This hood covers a motor and vacuum pump and leads the fan's warm air over the pump's fins. Datum: shaft axis at the hood's rear face, x to the right seen from the front.

It drops on from above, past fins 218 mm wide from 240 mm forward, and ends at 334 mm, where a front hood 250 mm wide, with a rebate 1.5 mm deep, continues its outline. At the rear it surrounds a fan cowl 174 mm across and takes two M5 screws at (±98, −40). On top come a hose fitting at x = −40, 294 mm forward, and a lifting eye's 14 mm spigot at x = 0, 255 mm forward. On the left, a 106 mm square terminal lid, centred 172 mm forward and 3 mm up, must be reachable; it goes on after the hood, onto a box that reaches 110 mm from the axis, and stands out to 130 mm. Two cables leave downward. A sheet-metal air guide, fitted before the hood, closes the underside: its upright rims stand inside the hood's opening with 0.2 mm of play a side. The fins reach 101 mm above the axis, and the lifting eye's pad, 20 mm wide, reaches 106 mm; 3,000 a year.

A large curved shell with many openings, 3,000 times a year, suits injection moulding. Glass-filled nylon stands the warm air and stays stiff.

The wall is 3 mm on top. The sides are folded into grooves every 13 mm, 2.2 mm deep, which stiffen them without thick ribs. An arch 110 mm above the axis clears the fins by 5 mm and lies on the lifting eye's pad: as drawn, the two overlap by 0.1 mm at the pad's edges, and the shell gives that much when the eye is tightened. The shell narrows toward the rear by 4.6 mm a side and 3 mm on top, as draft.

The underside is open, and the air guide closes it, so that the air goes on to the fins. The opening widens from 212 mm at the rear to about 225 mm in front, so the hood passes the 218 mm fins from above. Under the terminal box its edge is cut back to 111 mm from the axis, which clears the box by about 1 mm. The rear opening, 176 mm wide, clears the cowl by 1 mm and is open below.

A 109 mm window frames the lid, and an 88 mm notch under it lets the cables stay connected when the hood comes off. Slides form these side openings. The lid stands out past the hood's side, so it must come off before the hood is lifted, and that bares the terminals: switch the supply off and lock it first. At the front, a 6 mm tongue set in by 1.75 mm fits the front hood's rebate with 0.25 mm of play.

The model, in CadQuery:

```python
"""Main hood."""

import math
import cadquery as cq

HOOD_REAR, SEAM, SEAM_GAP = 43, 378, 0.8
EYE_DEPTH = 298
INLET_DEPTH = 337
BOX_DEPTH = 215
BOX_RISE = 3
HALF_WIDTH, HALF_HEIGHT, SIDE_R, ARCH_R, ARCH_TOP, CORNER_R = 125, 85.5, 520, 195, 110, 5
HOOD_WALL, HOOD_LENGTH = 3, SEAM - SEAM_GAP - HOOD_REAR
LAP = 6
TONGUE_INSET = 1.75
SIDE_TAPER, TOP_TAPER = 4.6, 3  # the main hood's draft toward the rear
RIB_PITCH, GROOVE_DEPTH, GROOVE_FLOOR = 13, 2.2, 1.2
GROOVES = [RIB_PITCH * k for k in range(-5, 6)]
BELLY, BELLY_DRAFT, COWL_OPENING_R = 212, 1.1, 88  # open underside and rear wall
REAR_SCREWS = [(-98, -40), (98, -40)]
INLET_OPENING, EYE_OPENING, WINDOW, GLAND_NOTCH = 48, 19, 109, 88
BOX_TOP = 110
INLET_AT = (-40, 57)


def cones(places, d, start, end, draft):
    """Drafted bosses or holes along z, d across at their start and narrowing toward their end."""
    length = abs(end - start)
    return [
        cq.Solid.makeCone(d / 2, d / 2 - length * math.tan(math.radians(draft)), length, cq.Vector(*p, start), cq.Vector(0, 0, end - start))
        for p in places
    ]


def side_grooves():
    """The grooves between the side ribs, in section: four corners each, from the centre of the side's arc."""
    half = GROOVE_FLOOR / 2
    grooves = []
    for y in GROOVES:
        floor = math.sqrt(SIDE_R**2 - y**2) - GROOVE_DEPTH
        # how far the 45 degree flanks run in x and in y, below and above, out to the arc
        below, above = [(math.sqrt(2 * SIDE_R**2 - (floor - b) ** 2) - floor - b) / 2 for b in (half - y, half + y)]
        grooves.append([(floor + below, y - half - below), (floor, y - half), (floor, y + half), (floor + above, y + half + above)])
    return grooves


def hood_section(z, side, top, corner):
    """The barrel-sided outline at z, set in at the sides and at top and bottom, with arch and ribs."""
    centre, height = HALF_WIDTH - side - SIDE_R, HALF_HEIGHT - top
    rise = ARCH_TOP - HALF_HEIGHT
    foot = math.sqrt(2 * (ARCH_R - top) * rise - rise**2)

    # corner rounding between the side's arc and the flat top or bottom
    corner_y = height - corner
    corner_x = centre + math.sqrt((SIDE_R - corner) ** 2 - corner_y**2)
    lean = math.asin(corner_y / (SIDE_R - corner))
    middle = (lean + math.pi / 2) / 2
    mid_x, mid_y = corner_x + corner * math.cos(middle), corner_y + corner * math.sin(middle)
    side_x, side_y = centre + SIDE_R * math.cos(lean), SIDE_R * math.sin(lean)

    def draw_side(outline, way):
        """The right side upward (way 1) or the left side downward (way -1)."""

        def at(x, y):
            return (way * x, way * y)

        def along_side(outline, y0, y1):
            y = (y0 + y1) / 2
            return outline.threePointArc(
                at(centre + math.sqrt(SIDE_R**2 - y**2), y),
                at(centre + math.sqrt(SIDE_R**2 - y1**2), y1),
            )

        outline = outline.threePointArc(at(mid_x, -mid_y), at(side_x, -side_y))
        last = -side_y
        for groove in side_grooves():
            outline = along_side(outline, last, groove[0][1])
            for x, y in groove[1:]:
                outline = outline.lineTo(*at(centre + x, y))
            last = groove[-1][1]
        outline = along_side(outline, last, side_y)
        return outline.threePointArc(at(mid_x, mid_y), at(corner_x, height))

    outline = draw_side(cq.Workplane("XY", origin=(0, 0, z)).moveTo(corner_x, -height), 1)
    outline = (
        outline.lineTo(foot, height)
        .threePointArc((0, ARCH_TOP - top), (-foot, height))
        .lineTo(-corner_x, height)
    )
    return draw_side(outline, -1).close().val()


def main_hood_skin():
    shell = cq.Solid.makeLoft([hood_section(0, SIDE_TAPER, TOP_TAPER, CORNER_R), hood_section(HOOD_LENGTH, 0, 0, CORNER_R)], True)
    tongue = cq.Solid.makeLoft(
        [hood_section(z, inset, inset, CORNER_R - inset) for z, inset in ((HOOD_LENGTH - 1, TONGUE_INSET), (HOOD_LENGTH + LAP, TONGUE_INSET + 0.15))],
        True,
    )
    skin = cq.Workplane(obj=shell).union(cq.Workplane(obj=tongue))
    for hole in cones(REAR_SCREWS, 5.7, -1, HOOD_WALL + 1, 1):
        skin = skin.cut(cq.Workplane(obj=hole))
    return skin


def main_hood_room():
    side_wall = HOOD_WALL + 0.3
    room = cq.Solid.makeLoft(
        [
            hood_section(HOOD_WALL, SIDE_TAPER + side_wall, TOP_TAPER + HOOD_WALL, 2),
            hood_section(HOOD_LENGTH + LAP + 1, side_wall, HOOD_WALL, 2),
        ],
        True,
    )
    # open underside
    belly = (
        cq.Workplane("XY", origin=(0, 12 - HALF_HEIGHT - 10, HOOD_WALL))
        .rect(BELLY, 20)
        .extrude(HOOD_LENGTH + LAP, taper=-BELLY_DRAFT)
    )
    # opening for the fan cowl
    cowl = (
        cq.Workplane("XY", origin=(0, 0, HOOD_WALL + 2))
        .moveTo(COWL_OPENING_R, 0)
        .threePointArc((0, COWL_OPENING_R), (-COWL_OPENING_R, 0))
        .lineTo(-COWL_OPENING_R, -HALF_HEIGHT - 5)
        .lineTo(COWL_OPENING_R, -HALF_HEIGHT - 5)
        .close()
        .extrude(-HOOD_WALL - 3, taper=1)
    )
    return cq.Workplane(obj=room).union(belly).union(cowl)


def main_hood_openings():
    """What is open in the top, in the left side and under the terminal box."""
    inlet_z = INLET_DEPTH - HOOD_REAR
    inlet = cq.Solid.makeCone(
        INLET_OPENING / 2 - 1.5, INLET_OPENING / 2 + 1.5, 22,
        cq.Vector(INLET_AT[0], ARCH_TOP - 18, inlet_z), cq.Vector(0, 1, 0),
    )
    tilt = math.asin(INLET_AT[0] / ARCH_R)
    outward = cq.Vector(math.sin(tilt), math.cos(tilt), 0)
    rim = cq.Solid.makeCone(  # flared rim
        INLET_OPENING / 2 - 2, INLET_OPENING / 2 + 6, 8,
        cq.Vector(0, ARCH_TOP - ARCH_R, inlet_z) + outward * (ARCH_R - 6), outward,
    )
    eye = cq.Solid.makeCone(
        EYE_OPENING / 2 - 0.5, EYE_OPENING / 2 + 0.5, 20,
        cq.Vector(0, ARCH_TOP - 15, EYE_DEPTH - HOOD_REAR), cq.Vector(0, 1, 0),
    )

    side_plane = cq.Plane((-HALF_WIDTH - 5, BOX_RISE, BOX_DEPTH - HOOD_REAR), (0, 0, -1), (1, 0, 0))
    side_depth = HALF_WIDTH + 5 - BOX_TOP + 2
    notch_height = HALF_HEIGHT + BOX_RISE + 2
    window = (
        cq.Workplane(side_plane)
        .placeSketch(cq.Sketch().rect(WINDOW, WINDOW).vertices().fillet(7))
        .extrude(side_depth, taper=1)
    )
    notch = (
        cq.Workplane(side_plane)
        .center(0, -notch_height / 2)
        .rect(GLAND_NOTCH, notch_height)
        .extrude(side_depth, taper=1)
    )
    side = window.union(notch)
    under = (
        cq.Workplane(cq.Plane((10 - BOX_TOP - 1, -HALF_HEIGHT - 5, BOX_DEPTH - HOOD_REAR), (1, 0, 0), (0, 1, 0)))
        .rect(20, WINDOW)
        .extrude(14, taper=1)
    )
    return [cq.Workplane(obj=cone) for cone in (inlet, rim, eye)] + [side, under]


hood = main_hood_skin()
for cut in (main_hood_room(), *main_hood_openings()):
    hood = hood.cut(cut)

result = hood
```
